On a small wooden toy, each free wheel must be kept from rubbing on the body's side. Please design the piece that goes between them.

Measured from the body's face, the wheel's inner face stands 4 mm out. A wooden rod of 8 mm, give or take 0.1 mm, joins the wheels and turns in an 8.5 mm hole in the body. The body's flat face reaches 12 mm to either side of the rod's axis and farther above and below. The wheel is 60 mm across.

The rod has to keep some side play. A child may push the wheel sideways with 50 N, though it normally turns under almost no side load. The piece is threaded on by hand in a dry classroom. We use 4,000 a year.

A loose ring is enough: it needs no fixing and can turn with the wheel or stay still. Cut from 3 mm MDF, it fills the 4 mm gap but for 1 mm, which is the side play that the rod needs.

The 8.5 mm bore slips over the thickest rod with 0.4 mm to spare. At 18 mm outside diameter the ring stays on the flat of the body, 3 mm inside its edges, and has about 200 mm2 of face. A 50 N side push then presses with 0.25 MPa, which MDF takes easily.

The ring is routed from sheet. It is too small for the vacuum table to hold, so the sheet is taped down. Tumbling afterwards takes off the fuzz.

CAD program (build123d, mm):

```python
"""Spacer. It runs loose on the front axle and keeps the wheel off the body."""

from build123d import *

SPACER_D, SPACER_T = 18, 3  # ring in the 4 mm gap between the body and the wheel
AXLE_BORE = 8.5  # running fit on the 8 mm rod, the same as the body's hole
DOWN = (Align.CENTER, Align.CENTER, Align.MAX)

with BuildPart() as spacer:
    Cylinder(SPACER_D / 2, SPACER_T, align=DOWN)
    Hole(AXLE_BORE / 2)

result = spacer.part
```
